This housing carries a robot's wheel axle, so that the gearbox behind it only gives torque. 20 a year. Distances run outward from the gearbox face.

- It bolts to a steel plate whose outer face is at 4 mm. M6 screws come through the plate at ±32 and ±14 mm.
- The gearbox boss, 28 mm in diameter, ends at 7 mm and must centre the housing.
- Four screw heads, 8.5 mm wide and 5 mm high, stand on the plate on a 42 mm circle, at 45° to the axes of the M6 pattern.
- A coupling of 26 mm diameter turns inside, up to 42.5 mm; it allows 0.3 mm of offset.
- Two bearings, 17 x 40 x 12 mm, sit at 43.5 and 61.5 mm, with a loose spacer between their outer rings.
- The wheel's hub turns round the housing: 55 mm inside diameter, closed at 80 mm.
- Wheel load: 450 N at 67 mm, with 75 N sideways at the floor, 146 mm below the axle.

Axle and gearbox must line up within 0.3 mm, so the 28 mm pilot bore and the 40 mm bearing seat should share one axis. That makes it a turned part, with both bored in one chucking. I use 6061-T6, anodised except on the fits.

The pilot takes the last 3 mm of the boss, and the same bore runs on round the coupling with 1 mm to spare. A shoulder at 43.5 mm stops the inner bearing. A circlip groove, 42.5 mm in diameter, holds the outer one, so both bearings go in from the open end.

The hub limits the outside. A 52 mm barrel leaves 1.5 mm all round and 6 mm of wall over the bearings, and it ends at 78.5 mm, 1.5 mm short of the hub. At the flange 450 N x 51 mm plus 75 N x 146 mm gives 34 N m, only 3 MPa.

The flange is 84 mm across and 12 mm thick, with M6 threads through it. Four pockets, 9.5 mm wide and 6 mm deep, cover the gearbox screws.

The model, in CadQuery:

```python
"""Bearing housing."""

import cadquery as cq

LEAD_IN, ROOT_R = 0.5, 2
BOSS_D = 28
GEARBOX_PCD = 42
MOUNT_T = 4
HOUSING_SCREWS = (64, 28)
HOUSING_FLANGE_D, HOUSING_FLANGE_T, HOUSING_D, HOUSING_END = 84, 12, 52, 78.5
HOUSING_RELIEF_D, HOUSING_RELIEF_L, HEAD_POCKET_D, HEAD_POCKET_H = 34, 2, 9.5, 6
BEARING_D = 40
BEARING_W = 12
BEARING_AT = (43.5, 61.5)
CIRCLIP_D = 42.5
CIRCLIP_GROOVE_W = 1.85
CIRCLIP_AT = BEARING_AT[1] + BEARING_W + 0.1

c, back, flange = LEAD_IN, MOUNT_T, MOUNT_T + HOUSING_FLANGE_T
pilot, relief, seat, barrel, rim = BOSS_D / 2, HOUSING_RELIEF_D / 2, BEARING_D / 2, HOUSING_D / 2, HOUSING_FLANGE_D / 2
shoulder = BEARING_AT[0]

housing = (
    cq.Workplane("XZ")
    .moveTo(pilot + c, back)
    .lineTo(rim - c, back)
    .lineTo(rim, back + c)
    .lineTo(rim, flange - c)
    .lineTo(rim - c, flange)
    .lineTo(barrel + ROOT_R, flange)
    .tangentArcPoint((barrel, flange + ROOT_R), relative=False)
    .lineTo(barrel, HOUSING_END - c)
    .lineTo(barrel - c, HOUSING_END)
    .lineTo(seat + c, HOUSING_END)
    .lineTo(seat, HOUSING_END - c)
    .lineTo(seat, shoulder)
    .lineTo(relief, shoulder)
    .lineTo(relief, shoulder - HOUSING_RELIEF_L)
    .lineTo(pilot, shoulder - HOUSING_RELIEF_L)
    .lineTo(pilot, back + c)
    .close()
    .revolve(360, (0, 0, 0), (0, 1, 0))
)

circlip_groove = (
    cq.Workplane("XY", origin=(0, 0, CIRCLIP_AT))
    .circle(CIRCLIP_D / 2)
    .extrude(CIRCLIP_GROOVE_W)
)
screw_holes = (
    cq.Workplane("XY")
    .rarray(*HOUSING_SCREWS, 2, 2)
    .circle(6 / 2)  # M6
    .extrude(HOUSING_END)
)
# over the gearbox screws, astride the axes
head_pockets = (
    cq.Workplane("XY", origin=(0, 0, back))
    .polarArray(GEARBOX_PCD / 2, 45, 360, 4)
    .circle(HEAD_POCKET_D / 2)
    .extrude(HEAD_POCKET_H)
)

result = housing.cut(circlip_groove).cut(screw_holes).cut(head_pockets)
```
